- The part covers a 9 mm grease port on the front of a robot's wrist and keeps dust out.
- The wrist is a drum turning about its own axis, our datum. Its radius is 42 mm at mid-width and falls by 1.3° of draft toward each side.
- The port lies 30° below the forward direction, at mid-width.
- Four 2 mm threaded holes, 6 mm deep and square to the surface, lie at 17° and 44°, each 9 mm either side of mid-width.
- As the wrist turns, a flat plate on the forearm passes 58 mm from the axis. The forearm's cheeks stand 27.5 mm either side of mid-width.
- There is no load beyond the screws. The lid is opened only for greasing.
- Need: 30 a year, with no dedicated tooling.

The seat is a drum with draft both ways, so a flat or rolled plate would touch it only in places. Printed in PA12 powder, the lid takes the drum's exact shape on its inner face at no extra work, and it is painted afterwards.

It is 1.5 mm thick at mid-width. With M2 cap heads on top it reaches 45.5 mm from the axis, well inside the 58 mm that the forearm leaves. It spans 11° to 49.5° and 26 mm across, which puts about 4 mm of nylon beyond each screw's centre and surrounds the port on all sides.

The four 2.4 mm holes point at the drum's axis, like the threads below them, so the heads sit square.

The model, in build123d:

```python
"""Wrist lid."""

import math
from build123d import *

DRAFT = math.tan(math.radians(1.3))
CLEAR = {2: 2.4, 2.5: 2.9, 3: 3.4, 4: 4.5, 5: 5.5, 6: 6.6, 8: 9, 12: 13.5}
ADD, CUT, KEEP = Mode.ADD, Mode.SUBTRACT, Mode.INTERSECT
CENTRE = ((0, 0),)
WAY = {"x": Vector(1, 0, 0), "y": Vector(0, 1, 0), "z": Vector(0, 0, 1)}


def level(axis, at):
    return {"x": Plane.YZ.offset(at), "y": Plane.XZ.offset(-at), "z": Plane.XY.offset(at)}[axis]


def polar(r, angle):
    return r * math.cos(math.radians(angle)), r * math.sin(math.radians(angle))


def grid(us, vs):
    return [(u, v) for u in us for v in vs]


def figure(*points):
    """A polygon; a third number rounds that corner."""
    with BuildSketch() as sketch:
        add(Face(Wire.make_polygon([p[:2] for p in points])))
        for u, v, *r in points:
            if r:
                fillet(sketch.vertices().sort_by_distance((u, v, 0))[0], r[0])
    return sketch.sketch


def block(axis, a, b, sketch, mode=ADD):
    extrude(level(axis, a) * sketch, amount=abs(b - a), dir=WAY[axis] * math.copysign(1, b - a), mode=mode)


def rounds(axis, a, b, d, spots=CENTRE, mode=ADD):
    block(axis, a, b, Sketch([Face(Wire.make_circle(d / 2, Plane((*spot, 0)))) for spot in spots]), mode)


def spun(axis, profile, mode=ADD, spot=(0, 0)):
    """A profile of (radius, place along the axis), revolved."""
    plane = Plane(level(axis, 0).from_local_coords(spot), z_dir=WAY[axis])
    revolve(plane * (Plane.XZ * Face(Wire.make_polygon(profile))), Axis(plane.origin, plane.z_dir), mode=mode)


def slanted(mouth, way, d, depth):
    add(Solid.make_cylinder(d / 2, depth, Plane(mouth, z_dir=way)), mode=CUT)


def frame(origin, z, x):
    return Location(Plane(origin, x_dir=x, z_dir=z))


WRIST_R = 42
WRIST_HALF = 26
LID_SCREWS = grid((17, 44), (-9, 9))


def drum(r):
    spun("y", [(0, -WRIST_HALF), (r - WRIST_HALF * DRAFT, -WRIST_HALF), (r, 0), (r - WRIST_HALF * DRAFT, WRIST_HALF), (0, WRIST_HALF)])


def on_drum(angle, y, r):
    """A place on the wrist's front, angle below the forearm's axis, with z pointing out."""
    x, z = polar(1, 180 + angle)
    return frame((r * x, y, r * z), (x, 0, z), (0, 1, 0))


with BuildPart() as inner:
    drum(WRIST_R)
with BuildPart() as lid:
    rounds("y", -13, 13, 2 * WRIST_R + 3)
    block("y", -13, 13, figure((0, 0), polar(60, 191), polar(60, 229.5)), KEEP)
    add(inner.part, mode=CUT)
    for angle, y in LID_SCREWS:
        at = Plane(on_drum(angle, y, WRIST_R + 2))
        slanted(at.origin, -at.z_dir, CLEAR[2], 4)

result = lid.part
```
